- One of two rods that keep a pneumatic roller unit straight over 80 mm of stroke.
- Measure from the front end, which stands on the floor of a yoke's 25 mm seat, 5 mm deep. An M14 screw enters by 23.5 mm and is tightened to 85 N m, for about 30 kN.
- While it is tightened, the rod is to be held by its rear end.
- Drawn back, two 25 mm bushes surround the rod at 21.5 to 46.5 and 87.5 to 112.5 mm, and the rear wiper's lip is at 120 mm. Extended, these lie 80 mm further back on the rod.
- The rod goes in from the front, rear end first, through wipers and bushes.
- Bending at the yoke: up to 114 N m in normal work, 212 N m at most.
- Hosed with water. 400 needed a year.

When extended, the rear wiper's lip rubs at 200 mm. The rod is 208 mm long, and its full diameter of 24.96 mm runs to 203 mm, so the lip always has a round face. The last 5 mm taper at 10° and end in a 2 mm radius, which opens the wipers without cutting them.

The M14 hole makes the weakest section: 114,000 / 1,375 = 83 MPa, or 154 MPa at worst. 304 stainless bar carries this and stands the washing.

Flats at the rear end would cut the wiper, so the holding key goes in a 14 mm hexagon socket there, 12 mm deep. The front face, a ring of about 24 / 15 mm, stays shut on the yoke to about 125 N m; the rare 212 N m opens it slightly.

Both ends are turned, the socket is broached, and the whole length is then ground and polished.

The model, in FreeCAD:

```python
"""Guide rod."""

import math
import FreeCAD as App
import Part
from FreeCAD import Vector

SLIDE_PLAY = 0.04  # off every sliding or slip-fitted shaft
LEAD_IN = 0.5
DRILL_ANGLE = 140
M14 = (14, 2, 12)
DRILL_ON = 4  # pitches that a blind hole is drilled past its thread
HOUSING_L = 105
GUIDE_D = 25
GUIDE_OVERHANG = 88
GUIDE_LEAD, GUIDE_LEAD_ANGLE, GUIDE_END_R = 5, 10, 2  # the free end, which leads the rod through wipers and bushes
GUIDE_SOCKET, GUIDE_SOCKET_DEPTH, GUIDE_SOCKET_EDGE, GUIDE_PILOT_DEPTH = 14, 12, 1.3, 15  # in the free end, for the key that holds the rod against its screw
YOKE_GAP = 10
SEAT_DEPTH = 5
GUIDE_TAP_DEPTH = 28
ROD_X = -YOKE_GAP - SEAT_DEPTH
GUIDE_L = HOUSING_L + GUIDE_OVERHANG - ROD_X


def tan(degrees):
    return math.tan(math.radians(degrees))


def drill_point(d):
    return d / 2 / tan(DRILL_ANGLE / 2)


def half_section(*points):
    """Half of a round piece's section, as (diameter, z)."""
    corners = [Vector(d / 2, 0, z) for d, z in points]
    return Part.Face(Part.makePolygon(corners + corners[:1]))


def round_cut(*points):
    """A stepped hole from z = 0 down, as (diameter, depth)."""
    section = half_section((0, 0), *[(d, -depth) for d, depth in points])
    return section.revolve(Vector(0, 0, 0), Vector(0, 0, 1), 360)


def mouth(d, edge=LEAD_IN):
    return [(d + 2 * edge, 0), (d, edge)]


def tapped_hole(thread, depth):
    d, pitch, core = thread
    drilled = depth + DRILL_ON * pitch
    return round_cut(*mouth(d, pitch / 4), (d, depth), (core, depth), (core, drilled), (0, drilled + drill_point(core)))


rod_d = GUIDE_D - SLIDE_PLAY
rod = half_section(
    (0, 0),
    (rod_d - 2 * LEAD_IN, 0),
    (rod_d, LEAD_IN),
    (rod_d, GUIDE_L - GUIDE_LEAD),
    (rod_d - 2 * GUIDE_LEAD * tan(GUIDE_LEAD_ANGLE), GUIDE_L),
    (0, GUIDE_L),
).revolve(Vector(0, 0, 0), Vector(0, 0, 1), 360)
rod = rod.makeFillet(GUIDE_END_R, [e for e in rod.Edges if e.CenterOfMass.z > GUIDE_L - 0.01])

# tapped for the screw that holds it to the yoke
rod = rod.cut(tapped_hole(M14, GUIDE_TAP_DEPTH).rotated(Vector(0, 0, 0), Vector(1, 0, 0), 180))

pilot = round_cut(*mouth(GUIDE_SOCKET, GUIDE_SOCKET_EDGE), (GUIDE_SOCKET, GUIDE_PILOT_DEPTH), (0, GUIDE_PILOT_DEPTH + drill_point(GUIDE_SOCKET)))
rod = rod.cut(pilot.translated(Vector(0, 0, GUIDE_L)))

corner_r = GUIDE_SOCKET / 2 / math.cos(math.radians(30))
corners = [
    Vector(corner_r * math.cos(math.radians(60 * i)), corner_r * math.sin(math.radians(60 * i)), GUIDE_L)
    for i in range(6)
]
socket = Part.Face(Part.makePolygon(corners + corners[:1])).extrude(Vector(0, 0, -GUIDE_SOCKET_DEPTH))
rod = rod.cut(socket)

result = rod
Part.show(result)
```
